The nose closes the front of a small camera drone between its two body shells and carries two headlamps. 100,000 a year.

Datum: body centreline, at the lower shell's front edge, on the seam.

- Lower shell: two 1.4 mm pegs, 3 mm high, at x = ±22.3, 2.7 mm behind the datum. They must hold the nose until the body is closed.
- Shell screws, 1.7 mm, pass at x = ±22.3, 7 mm behind. The upper shell's 3.7 mm bosses end 1 mm above the seam there.
- Upper shell: its brow runs level at 11.3 mm up to x = 13.5, then through (21, 13.3), (25, 10) and (31, 6). It reaches 12.8 mm forward at x = 13.6 and 5.5 mm at x = 25.7. Stay behind it.
- Lamps face forward at x = ±19.8, 7.6 mm up. Each sits in a bezel with a 6.8 mm barrel and an 8.2 mm flange, fitted from behind and glued in.
- A camera below reaches to 0.5 mm under the seam.
- Dry use, light knocks.

The nose needs thin walls, two accurate lamp seats and a hold that lasts through assembly, so it is one ABS moulding with 1.0 mm walls.

Two ears, 1.0 mm thick, fill the gap under the upper shell's bosses, and the shell screws clamp them through 1.9 mm holes. Bosses on the ears grip the pegs with 1.37 mm bores. That is 0.03 mm of interference, enough to keep the nose in place and still let it be pressed on by hand.

The chin slopes upward from the seam toward the front, away from the camera. Each lamp gets a 7 mm bore, 0.2 mm over the bezel's barrel, in a housing that is octagonal outside. The bore's rear face seats the flange. The bores run forward, across the mould's opening direction, so one side core forms both. The upper edge follows the brow.

The model, in FreeCAD:

```python
"""Nose. The brief's datum is at (0, -64, 21); -y is forward and +z is up."""

import math
import FreeCAD as App
import Part
from FreeCAD import Vector

WALL = 1.0
RIB = 1.0
DRAFT = 0.8  # degrees
SHUT_OFF = 3  # degrees, the forward lean of the joint behind the nose
PEG_GRIP = 0.03
SHELL_CLEAR = 1.9
SHELL_BOSS = 3.7
SEAM_Z, BELLY_Z = 21, 12
NOSE_JOINT_Y = -64
BROW = [(13.5, 32.3), (21, 34.3), (25, 31), (31, 27)]  # x, z of the seam over the nose
FRONT_SCREW = (22.3, -57)
NOSE_PEG, NOSE_PEG_D, NOSE_PEG_H = (FRONT_SCREW[0], -61.3), 1.4, 3  # the nose is pressed on two pegs, and stays until the screws are in
NOSE_PLAN = [(13.4, -76.3), (25.2, -69.1), (26.7, NOSE_JOINT_Y)]
NOSE_LIP_Z = 28
LAMP_X = 19.8
LAMP_Z = 28.6
LAMP_CUP_D = 7
LAMP_BACK_Y = -68
SHUT_SLOPE = math.tan(math.radians(SHUT_OFF))


def both_sides(half):
    return [*half, *((-x, y) for x, y in reversed(half))]


def inset(points, by):
    """An anticlockwise polygon with each side moved inward."""
    moved = []
    for before, here, after in zip([points[-1], *points], points, [*points[1:], points[0]]):
        a, b = (Vector(p[1] - q[1], q[0] - p[0], 0).normalize() for p, q in ((before, here), (here, after)))
        corner = Vector(here[0], here[1], 0) + (a + b) * (by / (1 + a.dot(b)))
        moved.append((corner.x, corner.y))
    return moved


def outline(points):
    """A closed wire through the points."""
    return Part.makePolygon([*points, points[0]])


def stack(*levels):
    """A faceted solid through polygons, each given as (z, points)."""
    return Part.makeLoft([outline([Vector(x, y, z) for x, y in points]) for z, points in levels], True, True)


def drafted(points, narrow_z, wide_z, slope):
    """A prism that has the given outline at narrow_z and grows by the draft toward wide_z."""
    return stack((narrow_z, points), (wide_z, inset(points, -abs(wide_z - narrow_z) * slope)))


def block(x0, x1, y0, y1, narrow_z, wide_z, slope):
    return drafted([(x0, y0), (x1, y0), (x1, y1), (x0, y1)], narrow_z, wide_z, slope)


def peg(d, narrow_z, wide_z, at):
    """A drafted boss or core pin."""
    length = abs(wide_z - narrow_z)
    return Part.makeCone(d / 2, d / 2 + length * math.tan(math.radians(DRAFT)), length, Vector(*at, narrow_z), Vector(0, 0, wide_z - narrow_z))


def rod(d, z0, z1, at):
    return Part.makeCylinder(d / 2, z1 - z0, Vector(*at, z0))


def across(profile, half):
    """A side profile of (y, z) points, drawn out to both sides of x = 0."""
    return Part.Face(outline([Vector(-half, y, z) for y, z in profile])).extrude(Vector(2 * half, 0, 0))


def pair(*points):
    return [(side * x, y) for x, y in points for side in (1, -1)]


def under_brow():
    """All that lies under the brow and ahead of the nose joint, which leans forward from the seam."""
    half, top_z = BROW[-1][0] - 1.5, 40
    profile = both_sides([(BROW[-1][0], 10), *reversed(BROW)])
    solid = Part.Face(outline([Vector(x, NOSE_JOINT_Y + 2, z) for x, z in profile])).extrude(Vector(0, -20, 0))
    return solid.common(block(-half, half, NOSE_JOINT_Y - 14, NOSE_JOINT_Y - (top_z - SEAM_Z) * SHUT_SLOPE, top_z, BELLY_Z, SHUT_SLOPE))


def lamp_plane(side):
    """At the back of a lamp's cup, facing forward."""
    return App.Placement(Vector(side * LAMP_X, LAMP_BACK_Y, LAMP_Z), App.Rotation(Vector(1, 0, 0), 90))


def at_lamps(shape):
    return [shape.transformed(lamp_plane(side).toMatrix()) for side in (1, -1)]


def arch(r, *foot):
    """A face under a half circle about the origin, closed through the points of its foot from left to right."""
    left, right = Vector(-r, 0, 0), Vector(r, 0, 0)
    arc = Part.Arc(right, Vector(0, r, 0), left).toShape()
    return Part.Face(Part.Wire([arc, *Part.makePolygon([left, *(Vector(x, y, 0) for x, y in foot), right]).Edges]))


def nose_skin(wall):
    """The nose's outside; with a wall, the room in it, which is open behind and above."""
    front = NOSE_PLAN[0][1]
    lift = wall * math.hypot(1, (NOSE_LIP_Z - SEAM_Z) / (NOSE_JOINT_Y - front))
    (x0, y0), (x1, y1) = NOSE_PLAN[1:]
    plan = both_sides([*NOSE_PLAN[:2], (x1 + 2 * (x1 - x0), y1 + 2 * (y1 - y0))])
    skin = across([(front, NOSE_LIP_Z + lift), (NOSE_JOINT_Y, SEAM_Z + lift), (NOSE_JOINT_Y, 40), (front, 40)], 30)
    if not wall:
        r = (LAMP_CUP_D / 2 + 1.5) / math.cos(math.pi / 8)
        angles = [math.radians(22.5 + 45 * i) for i in range(8)]
        octagon = Part.Face(outline([Vector(r * math.cos(a), r * math.sin(a), 0) for a in angles]))
        skin = skin.multiFuse(at_lamps(octagon.extrude(Vector(0, 0, 10)))).removeSplitter()
    return skin.common(stack((SEAM_Z - 1, inset(plan, wall + 0.5)), (38, inset(plan, wall))))


def make_nose():
    room = nose_skin(WALL)
    r = LAMP_CUP_D / 2 + RIB
    housing = arch(r, (-r - 0.2, -9), (r + 0.2, -9)).extrude(Vector(0, 0, 10))
    for lamp in at_lamps(housing):  # the lamps' housings
        room = room.cut(lamp)

    ears = []  # under the front screws
    for x, y in pair(FRONT_SCREW):
        r = SHELL_BOSS / 2 + RIB
        depth = y - NOSE_JOINT_Y + 1
        ear = arch(r, (-r, -depth), (r, -depth)).extrude(Vector(0, 0, RIB)).translated(Vector(x, y, SEAM_Z))
        ear = ear.cut(rod(SHELL_CLEAR, SEAM_Z - 1, SEAM_Z + RIB + 1, (x, y)))
        ears.append(ear.cut(under_brow()))

    nose = nose_skin(0).cut(room).common(under_brow())
    nose = nose.multiFuse(ears).removeSplitter()
    for at in pair(NOSE_PEG):
        nose = nose.fuse(peg(NOSE_PEG_D + 2 * RIB, SEAM_Z + NOSE_PEG_H, SEAM_Z + RIB, at))
        nose = nose.cut(rod(NOSE_PEG_D - PEG_GRIP, SEAM_Z - 1, SEAM_Z + NOSE_PEG_H + 1, at))
    for cup in at_lamps(Part.makeCylinder(LAMP_CUP_D / 2, 10)):
        nose = nose.cut(cup)
    return nose.removeSplitter()


result = make_nose()
Part.show(result)
```
